Small first pinion on a 24 V motor, turning at up to 5,600 rpm in grease. Torque is 0.053 N m at full load and 0.177 N m stalled.

The motor's shaft is 3.17 mm across. Its flat, 1.2 mm from the axis, is 5 mm long and runs out to the shaft's end; the flat's inner end is the datum. The motor is a sealed unit whose bearings must not take a press force.

The mating wheel has 39 teeth, module 0.5, 20°, shift -0.4, on an axis 13 mm away. It lies 1.8 to 4.5 mm from the datum and can float 0.5 mm outward. A guard plate covers the space from 5.8 mm. Motor and pinion are fitted together through a 13 mm hole.

Plan for 30,000 a year.

With 13 mm centres the pinion gets 2 x 13 / 0.5 - 39 = 13 teeth, shifted by +0.4 against undercut. It is 7.9 mm across the tips and passes the 13 mm hole easily. Its 5 mm width fills the flat and covers the wheel even when that floats outward.

The bore decides the process. Between it and the tooth roots only 1.2 mm remains, too thin to press from powder. So the blank is turned from 16MnCr5 bar, broached for the flat, hobbed and case hardened. The ends are plain, which lets the hob run straight through.

The bore has 0.05 mm of play on the shaft. The pinion slips on by hand against the end of the flat and is held with retaining compound, while the flat takes the torque. The motor's bearings see no press force.

The model, in OpenSCAD:

```openscad
// Motor pinion. It slips on the motor's shaft up to the end of the flat, which drives it.

$fn = 96;

MODULE = 0.5;
PINION_TEETH = 13;
SHIFT = 0.4;  // in modules
PRESSURE_ANGLE = 20;
BACKLASH = 0.1;
DEDENDUM = 1.25;  // in modules
MOTOR_PINION_W = 5;
MOTOR_PINION_PLAY = 0.05;
SHAFT_D = 3.17;
SHAFT_FLAT = 1.2;

FLANK_STEPS = 10;
TIP_STEPS = 4;
ROOT_STEPS = 16;

function polar(radius, angle) = radius * [cos(angle), sin(angle)];

// Involute teeth with round roots, one tooth on +X.
module gear_outline(module_size, teeth, shift, dedendum) {
    pitch_r = module_size * teeth / 2;
    base_r = pitch_r * cos(PRESSURE_ANGLE);
    tip_r = pitch_r + module_size * (1 + shift);
    root_r = pitch_r - module_size * (dedendum - shift);
    step = 360 / teeth;

    // Half the tooth's angle at the base circle
    half_tooth = ((module_size * (PI / 2 + 2 * shift * tan(PRESSURE_ANGLE)) - BACKLASH / 2) / (2 * pitch_r)
        + tan(PRESSURE_ANGLE)) * 180 / PI - PRESSURE_ANGLE;

    // Flank as [radius, angle from the tooth's centre], from base to tip
    last_roll = sqrt(pow(tip_r / base_r, 2) - 1);
    flank = [for (i = [0:FLANK_STEPS])
        let (t = last_roll * i / FLANK_STEPS)
        [base_r * sqrt(1 + t * t), half_tooth - t * 180 / PI + atan(t)]];
    half_tip = flank[FLANK_STEPS][1];

    // Root arc through the ends of two flanks and the root circle
    half_gap = step / 2 - half_tooth;
    gap_w = base_r * sin(half_gap);
    gap_h = base_r * cos(half_gap) - root_r;
    arc_r = (gap_w * gap_w + gap_h * gap_h) / (2 * gap_h);
    half_arc = atan2(gap_w, arc_r - gap_h);

    polygon([for (k = [0:teeth - 1])
        let (centre = k * step, gap = centre + step / 2)
        each concat(
            [for (p = flank) polar(p[0], centre - p[1])],
            [for (i = [1:TIP_STEPS - 1]) polar(tip_r, centre + half_tip * (2 * i / TIP_STEPS - 1))],
            [for (i = [FLANK_STEPS:-1:0]) polar(flank[i][0], centre + flank[i][1])],
            [for (i = [1:ROOT_STEPS - 1])
                let (a = half_arc * (2 * i / ROOT_STEPS - 1))
                polar(root_r + arc_r, gap) - polar(arc_r, gap - a)]
        )]);
}

// A round section with a flat on +X, so far from its axis.
module d_section(d, flat) {
    difference() {
        circle(d = d);
        translate([flat, -d / 2]) square(d);
    }
}

module pinion_bore() {
    d_section(SHAFT_D + MOTOR_PINION_PLAY, SHAFT_FLAT + MOTOR_PINION_PLAY / 2);
}

linear_extrude(MOTOR_PINION_W)
    difference() {
        gear_outline(MODULE, PINION_TEETH, SHIFT, DEDENDUM);
        pinion_bore();
    }
```
